At the end frame of a carport, this front post stands on a base plate and holds up a cantilever roof, which presses it with about 45 kN under snow and dead weight. Measured from the base plate's top and the post's axis, a cap plate 200 mm along the row and 176 mm deep lies 2523 mm up and falls 7° to the rear; the heads of four M16 bolts under it, at ±50 mm along the row and ±38 mm along the slope, must stay within reach of a spanner. A bracket for electrical gear brings about 0.4 kN to a face 85.5 mm behind the axis, through three 9 mm holes 55 mm to the left and 1570, 1870 and 2170 mm up; the post must last 25 years outdoors without recoating, and 150 are needed a year.

The load is small for a steel post, so access to the cap's bolts decides the section. An HEA 180 in S235 has two open chambers, 152 mm between the flanges. Each bolt's axis lies 38 mm from a flange and 47 mm from the web, so a socket fits from below.

With about 4330 mm² of steel, 45 kN gives 10 MPa. Even with its head free to sway, the post would buckle about its weak axis only near 750 kN.

It is sawn square at the foot and at 7° at the head, so both plates lie flat for welding. The flanges face front and rear, which gives the bracket a flat seat 9.5 mm thick. Three 9 mm holes take M8 bolts there, 35 mm from the flange's edge.

After welding the whole support is hot-dip galvanised. About 70 µm of zinc, losing 2 µm a year, lasts 35 years.

The part in OpenSCAD (millimetres):

```openscad
// Panel front post.

$fn = 96;

HEIGHT = 3450;
PITCH = 7;
FASCIA_H = 220;
ROOF_Z = HEIGHT - FASCIA_H * cos(PITCH);
CLEAR_8 = 9;  // clearance hole
// HEA 180, with sharp roots
POST_W = 180;
POST_D = 171;
POST_WEB = 6;
POST_FLANGE = 9.5;
RAFTER_H = 230;
FRONT_POST_Y = 3600;
BASE_T = 20;
CAP_T = 15;
PANEL_Z = 1890;
BRACKET_BOLT_Z = [-300, 0, 300];
BRACKET_BOLT_X = -55;
eps = 0.01;

// Height of the roof plane w above the point y of the floor.
function roof_z(y, w) = ROOF_Z - y * tan(PITCH) + w / cos(PITCH);

CAP_UNDER = -RAFTER_H - CAP_T;

module h_section(width, depth, web, flange) {
    difference() {
        square([width, depth], center = true);
        square([width + 2 * eps, depth - 2 * flange], center = true);
    }
    square([web, depth], center = true);
}

function post_length(y) = roof_z(y, CAP_UNDER) - BASE_T;

// A post from the base plate's top, sawn to the roof's pitch.
module post(y) {
    length = post_length(y);
    difference() {
        linear_extrude(length + POST_D)
            h_section(POST_W, POST_D, POST_WEB, POST_FLANGE);
        translate([0, 0, length])
            rotate([-PITCH, 0, 0])
                translate([-POST_W, -POST_D, 0])
                    cube([2 * POST_W, 2 * POST_D, 2 * POST_D]);
    }
}

difference() {
    post(FRONT_POST_Y);
    for (z = BRACKET_BOLT_Z)
        translate([BRACKET_BOLT_X, POST_D / 2 - POST_FLANGE - eps, PANEL_Z + z - BASE_T])
            rotate([-90, 0, 0])
                cylinder(d = CLEAR_8, h = POST_FLANGE + 2 * eps);
}
```
